Four of these keep the propellers of a 107 g indoor drone off walls, and children must be able to replace them by hand once the propeller is off; 120,000 a year. Measured from the motor's axis and the floor, the guard mounts on a round cup that tapers from 11.3 mm diameter at z = 28.5, where a shelf supports it, to 11.0 mm at z = 35.3, under two beads 0.22 mm high; a key 4.8 mm wide on the body side reaches 6.8 mm out. The propeller is 75 mm across at z = 49, the guard may reach 53 mm from the axis and z = 60, and an inward push of 5 mJ on its outer edge must not bring that edge to the blades.

PP bends far without cracking, which suits a part that is snapped on and bumped. A slit collar, bored 0.05 mm a side under the cup's size, springs over the beads and grips. Its slit straddles the key, so the guard can't swing round.

Three spokes at 58° run out below the blades and rise to a rail that spans about 119°. The rail's inner side clears the tips by 7.8 mm. A spoke is 2.2 mm wide and tapers from 3.4 mm deep at the collar to 2.2 mm at the rail, following the bending moment. It yields about 1.9 mm per newton, so 5 mJ moves the rail √(2 x 5 x 1.9) = 4.4 mm.

The piece is injection moulded. The parting follows the spokes and runs out through the leaning rail, so no slide is needed.

The part in build123d (millimetres):

```python
"""Guard."""

import functools
import math
from build123d import *

HEIGHT = 51.4
GUARD_REACH = 48.25
SIDES = (1, -1)
DRAFT, SHUT_OFF = 0.8, 3  # degrees: of walls, and of the edges of openings where a mould's halves shut on each other
PLAY = 0.05  # a side, in located and glued seats
SPLIT_Z = 20
CUP_D = 11.7
CUP_DRAFT = 1.3
COLLAR_Z, COLLAR_H, COLLAR_D, COLLAR_GAP, COLLAR_GRIP = 28.5, 6.8, 13.9, 5, 0.05
LUG_OUT = 9.6
LUG_T = 1.6
RAIL_H, RAIL_T, RAIL_LEAN = 4.2, 2.4, 18
RAIL_R = GUARD_REACH - RAIL_T / 2 - (RAIL_H - RAIL_T) / 2 * math.sin(math.radians(RAIL_LEAN))
RAIL_Z = HEIGHT - RAIL_T / 2 - (RAIL_H - RAIL_T) / 2 * math.cos(math.radians(RAIL_LEAN))
SPOKE_Z, SPOKE_RISE = 30.3, 10.5
SPOKE_LINE = [(6.3, SPOKE_Z), (10, SPOKE_Z), (34, 31.5), (RAIL_R - SPOKE_RISE * math.tan(math.radians(RAIL_LEAN)), RAIL_Z - SPOKE_RISE), (RAIL_R, RAIL_Z)]
SPOKE_ANGLES = (-58, 0, 58)
SPOKE_W, SPOKE_EDGE_R, SPOKE_BEND = 2.2, 0.7, 14
RAIL_SPAN = 2 * (SPOKE_ANGLES[-1] - math.degrees((RAIL_H - SPOKE_W) / 2 / RAIL_R))  # its round ends finish flush with the outer spokes
SPOKE_DEPTHS = [(0, 3.4), (0.3, 3.3), (0.55, 3), (0.8, 2.6), (1, 2.2)]  # share of the way from collar to rail, depth


def lean(height, draft=DRAFT):
    return abs(height) * math.tan(math.radians(draft))


def block(x0, x1, y0, y1, z0, z1, r=0.0, draft=DRAFT):
    """A rib, pad or pocket that narrows from z0 toward z1."""
    with BuildPart() as part:
        for z, inset in ((z0, 0), (z1, lean(z1 - z0, draft))):
            with BuildSketch(Plane.XY.offset(z)):
                with Locations(((x0 + x1) / 2, (y0 + y1) / 2)):
                    size = (abs(x1 - x0) - 2 * inset, abs(y1 - y0) - 2 * inset)
                    RectangleRounded(*size, r - inset) if r else Rectangle(*size)
        loft(ruled=True)
    return part.part


def post(x, y, d, z0, z1, draft=DRAFT):
    """A boss or cored hole that narrows from z0 toward z1."""
    at = Plane((x, y, z0), z_dir=(0, 0, z1 - z0))
    return Solid.make_cone(d / 2, d / 2 - lean(z1 - z0, draft), abs(z1 - z0), at) if draft else Solid.make_cylinder(d / 2, abs(z1 - z0), at)


def turned(*points):
    """A solid of revolution about z through (radius, z) points."""
    with BuildPart() as part:
        with BuildSketch(Plane.XZ):
            Polygon(*points, align=None)
        revolve(axis=Axis.Z)
    return part.part


def cup_r(z):
    return CUP_D / 2 - lean(z - SPLIT_Z, CUP_DRAFT)


def spoke_path():
    with BuildLine(Plane.XZ) as path:
        FilletPolyline(*SPOKE_LINE, radius=SPOKE_BEND)
    return path.line


@functools.cache
def make_guard():
    """On the motor's axis, at its true height; the middle spoke points along x."""
    path = Wire(spoke_path().edges())
    with BuildPart() as spoke:
        for share, depth in SPOKE_DEPTHS:
            with BuildSketch(Plane(path.position_at(share), x_dir=(0, 1, 0), z_dir=path.tangent_at(share))):
                RectangleRounded(SPOKE_W, depth, SPOKE_EDGE_R)
        sweep(path=path, multisection=True)
    leaning = Pos(RAIL_R, 0, RAIL_Z) * Rot(0, RAIL_LEAN, 0)
    with BuildPart() as rail_end:  # the rail's section, turned about its own middle
        with BuildSketch(Plane.XZ):
            SlotOverall(RAIL_H, RAIL_T, rotation=90)
            split(bisect_by=Plane.XZ, keep=Keep.BOTTOM)
        revolve(axis=Axis.X, revolution_arc=180)
    with BuildPart() as rail:
        with BuildSketch(Plane.XZ):
            with Locations((RAIL_R, RAIL_Z)):
                SlotOverall(RAIL_H, RAIL_T, rotation=90 - RAIL_LEAN)
        revolve(axis=Axis.Z, revolution_arc=RAIL_SPAN)
        add([leaning * rail_end.part, Rot(0, 0, RAIL_SPAN) * leaning * Rot(180, 0, 0) * rail_end.part])
    top = COLLAR_Z + COLLAR_H
    with BuildPart() as guard:
        for z in (COLLAR_Z, top):  # collar and lugs draw away from the spokes' plane
            add(post(0, 0, COLLAR_D, SPOKE_Z, z))
            add([block(-LUG_OUT, -4, s * COLLAR_GAP / 2, s * (COLLAR_GAP / 2 + LUG_T), SPOKE_Z, z, 0.4) for s in SIDES])
        slit, flare = COLLAR_GAP / 2 + PLAY, COLLAR_GAP / 2 + PLAY + lean(top - SPOKE_Z, SHUT_OFF)
        add(block(-LUG_OUT - 1, 0, -slit, slit, SPOKE_Z, COLLAR_Z, draft=0), mode=Mode.SUBTRACT)
        add(block(-LUG_OUT - 1, 0, -flare, flare, top, SPOKE_Z, draft=SHUT_OFF), mode=Mode.SUBTRACT)
        add(rail.part, rotation=(0, 0, -RAIL_SPAN / 2))
        add([Rot(0, 0, a) * spoke.part for a in SPOKE_ANGLES])
        add(collar_bore(), mode=Mode.SUBTRACT)
    return guard.part


def collar_bore():
    """A little smaller than the cup, so that the slit collar springs on and grips."""
    r = lambda z: cup_r(z) - COLLAR_GRIP
    return turned((0, COLLAR_Z), (r(COLLAR_Z) + 0.3, COLLAR_Z), (r(COLLAR_Z + 0.3), COLLAR_Z + 0.3), (r(COLLAR_Z + COLLAR_H), COLLAR_Z + COLLAR_H), (0, COLLAR_Z + COLLAR_H))


result = make_guard()
```
